Staff remove this rear half of a robot's torso cover to reach the frame, with head and arms left in place; 150 a year. Heights are from the floor. It meets the front half at the side-to-side plane through the robot's axis, and the skirt at a plane 655 mm high on the axis that rises 17 degrees to the rear. The skirt's rear half is the service hatch, and comes off first. The neck is 76 mm in diameter, on the axis, and leaves at the top, at 1,222 mm. Each arm is 68 mm in diameter; its axis lies in the front half's meeting plane, starts 101 mm from centre at 1,164 mm and drops outward at 42 degrees. Frame tabs with M4 threads stand about 40 mm to each side at 770 mm and 45 mm at 1,085 mm. Two push buttons with 22 mm barrels go at 1,104 mm, one central and one about 87 mm to the robot's right.

It has to come straight off backward past a neck and two arms. The meeting plane runs through all three axes, so each opening is shared with the front half, and neither neck nor arms trap the cover. The skirt would: its edge rises to the rear and stands in the cover's way, so the skirt's rear half has to come off first.

The same plane suits vacuum forming: every section is widest there, and the shell releases rearward without an undercut, even though it narrows at the waist between hip and chest. I form it in ABS with a 3 mm wall.

The neck opening is 80 mm, 2 mm clear all round, and the arm openings are 69 mm, 0.5 mm clear. Four 6.5 mm holes take M4 screws into the frame tabs. They are large on purpose, since a formed shell and a welded frame won't agree to a millimetre. The screws therefore need flanged heads, 9.4 mm wide: a plain button head of 7.6 mm would no longer cover a hole that sits 1 mm off. The buttons get 22.3 mm holes, drilled square to the surface so that their nuts seat. The edges at the front half and the skirt stand back 0.2 mm for the seams.

The part in CadQuery (millimetres):

```python
"""Torso back."""

import math
import cadquery as cq

WALL = 3
SEAM = 0.2
PAST, FAR = 6, 1000
SHELL_HOLE_D = 6.5
SIDES = (-1, 1)
BODY_ROWS = [(200, 262, 262, 262, 2), (255, 240, 240, 240, 2), (290, 221, 221, 221, 2), (362, 178, 178, 178, 2), (432, 140, 140, 140, 2),
             (505, 117, 117, 117, 2), (560, 109, 109, 109, 2), (614, 109, 106, 113, 2), (666, 116, 104, 127, 2), (725, 128, 103, 145, 2),
             (770, 131, 102, 150, 2), (810, 126, 99, 141, 2), (855, 110, 93, 116, 2.1), (900, 87, 84, 74, 2.2), (950, 73, 80, 51, 2.3),
             (990, 84, 86, 54, 2.3), (1035, 107, 100, 66, 2.3), (1090, 130, 115, 78, 2.4), (1130, 141, 119, 81, 2.4), (1165, 146, 117, 77, 2.4),
             (1189, 138, 106, 68, 2.4), (1206, 114, 85, 56, 2.3), (1217, 74, 55, 43, 2.1), (1222, 24, 22, 22, 2)]
HIP_SEAM_Z, HIP_SEAM_TILT = 655, 17
PANEL_HOLE_D = 22.3
STOP_Z = 1104
RELEASE_TURN = 128
ARM_ROOT = (101, 1164)
ARM_DROOP = 42
ARM_R = 34
ARM_STUB = 62
NECK_D = 76
NECK_HOLE_D, ARM_HOLE_D = NECK_D + 4, 2 * ARM_R + 1
HIP_FORMER = (770, (72, 108))
CHEST_FORMER = (1085, (70, 110))


def sin(angle):
    return math.sin(math.radians(angle))


def cos(angle):
    return math.cos(math.radians(angle))


def tan(angle):
    return math.tan(math.radians(angle))


def bisect(values, x):
    """The index of the first of the rising values that lies above x."""
    low, high = 0, len(values)
    while low < high:
        mid = (low + high) // 2
        if x < values[mid]:
            high = mid
        else:
            low = mid + 1
    return low


def facing(point, normal):
    """A plane with its x level and its y upward."""
    return cq.Plane(point, cq.Vector(0, 0, 1).cross(cq.Vector(normal)), normal)


def smoothed(rows, step):
    """Rows at even steps, on curves that pass through the given ones and never overshoot them."""
    spans = [math.hypot(b[0] - a[0], max(abs(v - u) for u, v in zip(a[1:4], b[1:4]))) for a, b in zip(rows, rows[1:])]
    rates = [[(v - u) / h for u, v in zip(a, b)] for a, b, h in zip(rows, rows[1:], spans)]
    slopes = [rates[0], *([2 * p * q / (p + q) if p * q > 0 else 0 for p, q in zip(a, b)] for a, b in zip(rates, rates[1:])), rates[-1]]
    out, count = [], round(sum(spans) / step)
    for i in range(count + 1):
        s, k = i * sum(spans) / count, 0
        while k < len(spans) - 1 and s > spans[k]:
            s, k = s - spans[k], k + 1
        t, h = s / spans[k], spans[k]
        out.append([(1 + 2 * t) * (1 - t) ** 2 * a + t * (1 - t) ** 2 * h * p + t * t * (3 - 2 * t) * b + t * t * (t - 1) * h * q
                    for a, b, p, q in zip(rows[k], rows[k + 1], slopes[k], slopes[k + 1])])
    return out


def spot(row, turn):
    """The point of a section at that turn: 0 is +x, -90 the front, 90 the back."""
    z, half, front, back, n = row
    r = (abs(cos(turn)) ** n + abs(sin(turn)) ** n) ** (-1 / n)
    return cq.Vector(half * r * cos(turn), (back if sin(turn) > 0 else front) * r * sin(turn), z)


def outward(rows, k, turn):
    rise = spot(rows[min(k + 1, len(rows) - 1)], turn) - spot(rows[max(k - 1, 0)], turn)
    return (spot(rows[k], turn + 0.1) - spot(rows[k], turn - 0.1)).cross(rise).normalized()


def arch(points):
    pace = [(points[1] - points[0]).Length, -(points[-2] - points[-1]).Length]
    return cq.Edge.makeSpline(points, tangents=[cq.Vector(0, p, 0) for p in pace], parameters=list(range(len(points))), scale=False)


def half_section(points, past):
    """An arch through the points, from +x to -x, with drafted feet that reach past the parting."""
    a, b = points[0], points[-1]
    feet = [b, b + cq.Vector(-past * tan(3), -past, 0), a + cq.Vector(past * tan(3), -past, 0), a]
    return cq.Wire.assembleEdges([arch(points), *(cq.Edge.makeLine(p, q) for p, q in zip(feet, feet[1:]))])


def half_body(rows, wall, low, step):
    """The back of a smooth body along z, from a height up; with a wall, the room inside it."""
    fine = [r for r in smoothed(rows, step / 4) if low <= r[0]]
    turns = [180 * j / 16 for j in range(17)]
    ribs = [[spot(r, turn) - outward(fine, k, turn) * wall if wall else spot(r, turn) for k, r in enumerate(fine)] for turn in turns]
    heights, sections, count = [[p.z for p in rib] for rib in ribs], [], len(fine) // 4
    for i in range(count + 1):
        k = i * (len(fine) - 1) / count
        level, points = heights[4][int(k)] + (k % 1) * (heights[4][math.ceil(k)] - heights[4][int(k)]), []
        for rib, zs in zip(ribs, heights):
            m = min(max(bisect(zs, level), 1), len(zs) - 1)
            points.append(rib[m - 1] + (rib[m] - rib[m - 1]) * ((level - zs[m - 1]) / (zs[m] - zs[m - 1])))
        sections.append(half_section(points, PAST if wall else PAST / 2))
    return cq.Workplane(obj=cq.Solid.makeLoft(sections))


def torso_body(wall=0):
    return half_body(BODY_ROWS, wall, HIP_SEAM_Z - 55, 12)


def on_body(z, turn):
    """The plane that touches the skirt or torso there."""
    fine = smoothed(BODY_ROWS, 1)
    k = bisect([r[0] for r in fine], z)
    a, b = spot(fine[k - 1], turn), spot(fine[k], turn)
    return facing(a + (b - a) * ((z - a.z) / (b.z - a.z)), outward(fine, k, turn))


HIP_SEAM = cq.Plane((0, 0, HIP_SEAM_Z), (1, 0, 0), (0, -sin(HIP_SEAM_TILT), cos(HIP_SEAM_TILT)))
SHOULDERS = [facing((s * ARM_ROOT[0], 0, ARM_ROOT[1]), (s * cos(ARM_DROOP), 0, -sin(ARM_DROOP))) for s in SIDES]
STOP_SEAT = on_body(STOP_Z, 90)
RELEASE_SEAT = on_body(STOP_Z, RELEASE_TURN)
SHELL_SCREWS = [on_body(z, turn) for z, turns in (HIP_FORMER, CHEST_FORMER) for turn in turns]


def pierce(body, seats, d, depth=8):
    """Round holes through a shell, square to its surface."""
    for seat in seats:
        body = body.cut(cq.Workplane(seat).circle(d / 2).extrude(depth, both=True))
    return body


part = (
    torso_body()
    .cut(torso_body(WALL))
    .cut(cq.Workplane("XZ", origin=(0, SEAM, 0)).rect(FAR * 4, FAR * 4).extrude(FAR * 2))
    .cut(cq.Workplane(HIP_SEAM).workplane(offset=SEAM).rect(FAR * 4, FAR * 4).extrude(-FAR * 2))
)
part = pierce(part, [cq.Plane((0, 0, BODY_ROWS[-1][0]), (1, 0, 0), (0, 0, 1))], NECK_HOLE_D, 15)
for shoulder in SHOULDERS:
    part = part.cut(cq.Workplane(shoulder).circle(ARM_HOLE_D / 2).extrude(ARM_STUB + 15))
part = pierce(part, SHELL_SCREWS, SHELL_HOLE_D)
part = pierce(part, [STOP_SEAT, RELEASE_SEAT], PANEL_HOLE_D)

result = part
```
